- This part is the fixed half of a prosthetic wrist that is turned by hand and held by friction.
- Datum: underside of the hand's wrist plate (47 mm across, 1.5 thick). Distances run toward the elbow.
- Hub journal, 18.94 mm across, from 0 to 5 mm.
- Friction washers, 33 × 39.6 × 1 mm: one from 0 to 1 mm, the other from 5 to 6. Both rub on this part.
- Behind them a 39.6 mm pressure washer, a disc spring and a 28 mm nut, down to 13.5 mm. The nut's locking screw lies at 11 mm and is reached from the side.
- A 3 mm stop pin stands 14.5 mm off the axis and runs in the plate's slot, which lets the hand turn 90° each way.
- Forearm shell: its end face is at 24 mm, its bore 47.8 mm, its five M2 screws at 29 mm, 72° apart, one of them 27° clockwise from the stop pin, seen from the hand.
- Loads: 710 N of spring force, 226 N of pull, 2 N m of friction.
- Sweat and handling; 20 a year.

Everything here is round and shares one axis, so the collar is turned from 6061-T6 bar, from both ends, then drilled in a jig. Black anodising protects it against sweat.

A 4 mm web stands between the two washers. Its 19 mm bore leaves 0.06 mm on the journal and centres the hand. The spring only squeezes it between the washers: 710 N over their 376 mm² is 1.9 MPa.

On the hand's side, a 48 mm recess hides the plate's edge. On the other, a 40 mm room holds washers, spring and nut. The outside is 52 mm, with a 47.4 mm spigot, 10 mm long, for the shell and its five screws.

Two 4 mm holes in the side, opposite each other and both at 11 mm, let a key reach the nut's locking screw, so the friction can be locked once it is set. One hole would serve only half of the nut's settings: the hand turns through 180°, but the screw may come to rest anywhere in 360°. The stop pin is pressed into the web, inside the washers' 33 mm bore.

CAD program (FreeCAD, mm):

```python
"""Collar. Z = 0 is the rim on the hand's side and Z points to the hand; the brief's datum lies at Z = -3."""

import FreeCAD as App
import Part
from FreeCAD import Vector

SHELL_TOP = -27
SHELL_NECK_R = 23.9
SHELL_PLAY = 0.2
NECK_SCREW_Z, NECK_SCREW_R, NECK_SCREWS = -32, 26.7, [-99 + 72 * k for k in range(5)]
SHELL_SCREW = 2
PORT_AZIMUTH = 65
COLLAR_R, COLLAR_END, COLLAR_RECESS_R, COLLAR_ROOM_R = 26, -37, 24, 20
WEB_TOP, WEB_UNDER, WEB_BORE, WEB_LEDGE = -4, -8, 19, -3.5
HUB_THREAD = 18
FRICTION_WASHER, PRESSURE_WASHER = (33, 39.6, 1), (24, 39.6, 1)
DISC_FITTED = 1.5
NUT_T = 5
NUT_SCREW_L = 4
KEY_HOLE = 4
STOP_R = 14.5
STOP_PIN = (3, 6)
NUT_TOP = WEB_UNDER - FRICTION_WASHER[2] - PRESSURE_WASHER[2] - DISC_FITTED


def radial(azimuth, r, z):
    """A place on the forearm's wall, with Z pointing out of it."""
    turn = App.Placement(Vector(0, 0, 0), App.Rotation(Vector(0, 0, 1), azimuth))
    return turn * App.Placement(Vector(r, 0, z), App.Rotation(Vector(0, 1, 0), 90))


SHELL_SCREWS = [radial(a, NECK_SCREW_R, NECK_SCREW_Z) for a in NECK_SCREWS]
NUT_SCREW = radial(PORT_AZIMUTH, HUB_THREAD / 2 + NUT_SCREW_L, NUT_TOP - NUT_T / 2)


def rod(d, start, end):
    along = Vector(*end) - Vector(*start)
    return Part.makeCylinder(d / 2, along.Length, Vector(*start), along)


def turned(profile):
    points = [Vector(x, 0, z) for x, z in profile]
    face = Part.Face(Part.makePolygon(points + points[:1]))
    return face.revolve(Vector(0, 0, 0), Vector(0, 0, 1), 360)


spigot, bore = SHELL_NECK_R - SHELL_PLAY, WEB_BORE / 2
collar = turned([(COLLAR_RECESS_R, 0), (COLLAR_R - 0.8, 0), (COLLAR_R, -0.8), (COLLAR_R, SHELL_TOP), (spigot, SHELL_TOP), (spigot, COLLAR_END + 0.6),
                 (spigot - 0.6, COLLAR_END), (COLLAR_ROOM_R, COLLAR_END), (COLLAR_ROOM_R, WEB_UNDER), (bore, WEB_UNDER),
                 (bore, WEB_TOP - 0.5), (bore + 0.5, WEB_TOP), (COLLAR_ROOM_R, WEB_TOP), (COLLAR_ROOM_R, WEB_LEDGE), (COLLAR_RECESS_R, WEB_LEDGE)])
half_turn = App.Placement(Vector(0, 0, 0), App.Rotation(Vector(0, 0, 1), 180))
for place in (NUT_SCREW, half_turn * NUT_SCREW):  # for the key that locks the wrist nut; the hand's half turn brings the screw to one of the two
    collar = collar.cut(rod(KEY_HOLE, (0, 0, 0), (0, 0, 15)).transformed(place.toMatrix()))
for place in SHELL_SCREWS:
    collar = collar.cut(rod(SHELL_SCREW, (0, 0, 0), (0, 0, -9)).transformed(place.toMatrix()))
collar = collar.cut(rod(STOP_PIN[0], (STOP_R, 0, WEB_TOP), (STOP_R, 0, WEB_UNDER)))

result = collar
Part.show(result)
```
